Keep fingers off a toothed tape blade while it rests. The blade is 55 mm wide. Measured from the guard's hinge axis (y against carton travel, z up), its teeth end at y=-1.7, z=-30.3. From there the blade runs upward, leaning 24.4 degrees from plumb toward -y.

Your piece is carried by a hinge whose flat, upright face is at y=-12.3, from z=-2.5 to -13.3. The hinge has two M4 clearance holes at z=-9, 16 mm either side of the middle. It swings the guard 82 degrees toward -y for each cut, against a light spring, so weight matters. The arms beside it are 64.6 mm apart.

An oiled felt, 54 by 6 by 3 mm, must be held against the front of the teeth. Operators should spot the guard at a glance. 400 a year.

The guard has to cover the front and the underside of the teeth and still be light enough to follow the knife. One strip of 1.2 mm DC01, bent twice, does it.

The upper flange lies on the hinge's face, with two 4.5 mm holes. The strip then bends to run parallel to the blade, 2.8 mm in front of the teeth. The 3 mm felt glued there is pressed 0.2 mm by them, which is enough to wipe oil on. The second bend turns a lip under the teeth. It clears them by about 1.4 mm and reaches nearly 9 mm past them, so a finger from below meets sheet and not the edge.

The width is 56 mm, which covers the 55 mm blade and leaves over 4 mm to each arm. Yellow powder coating makes the guard easy to see and protects the steel. The part needs no tooling beyond the press brake's own.

CAD program (build123d, mm):

```python
"""Guard.

The origin is on the hinge axis, at the middle of the width. Points are the brief's (y, z): the program's X runs along y,
its Y along z (up) and its Z across the blade.
"""

import math
from build123d import *

SIDES = (-1, 1)


def step(point, length, angle):
    """The point that lies length from point, angle degrees above +y."""
    return point[0] + length * math.cos(math.radians(angle)), point[1] + length * math.sin(math.radians(angle))


def bearing(start, end):
    return math.degrees(math.atan2(end[1] - start[1], end[0] - start[0]))


M4_CLEAR = 4.5
GUARD_W, GUARD_T = 56, 1.2
GUARD = [(-12.9, -2), (-12.9, -14), (-4.5, -32.5), (7, -32)]  # middle of the sheet, from the guard's pivot
GUARD_SCREW_X, GUARD_SCREW_V = 16, -9
HINGE_BACK = GUARD[0][0] + GUARD_T / 2


def rounded(corners):
    """A polygon of (u, v, radius)."""
    with BuildSketch() as sketch:
        Polygon(*[corner[:2] for corner in corners], align=None)
        for u, v, radius in corners:
            if radius:
                fillet(sketch.vertices().sort_by_distance((u, v, 0))[0], radius)
    return sketch.sketch


def bent(middle, t):
    """The section of a sheet whose middle follows these points, bent to an inside radius of one thickness."""
    ways = [bearing(a, b) for a, b in zip(middle, middle[1:])]
    left, right = [], []
    for point, before, after in zip(middle, ways[:1] + ways, ways + ways[-1:]):
        turn = (after - before + 180) % 360 - 180
        reach = t / 2 / math.cos(math.radians(turn / 2))
        inside, outside = (t, 2 * t) if turn else (0, 0)
        left.append((*step(point, reach, before + turn / 2 + 90), inside if turn > 0 else outside))
        right.append((*step(point, reach, before + turn / 2 - 90), outside if turn > 0 else inside))
    return rounded(right + left[::-1])


with BuildPart() as guard:
    extrude(bent(GUARD, GUARD_T), amount=GUARD_W / 2, both=True)
    with Locations(*[Location((HINGE_BACK, GUARD_SCREW_V, side * GUARD_SCREW_X), (0, 90, 0)) for side in SIDES]):
        Hole(M4_CLEAR / 2)

result = guard.part
```
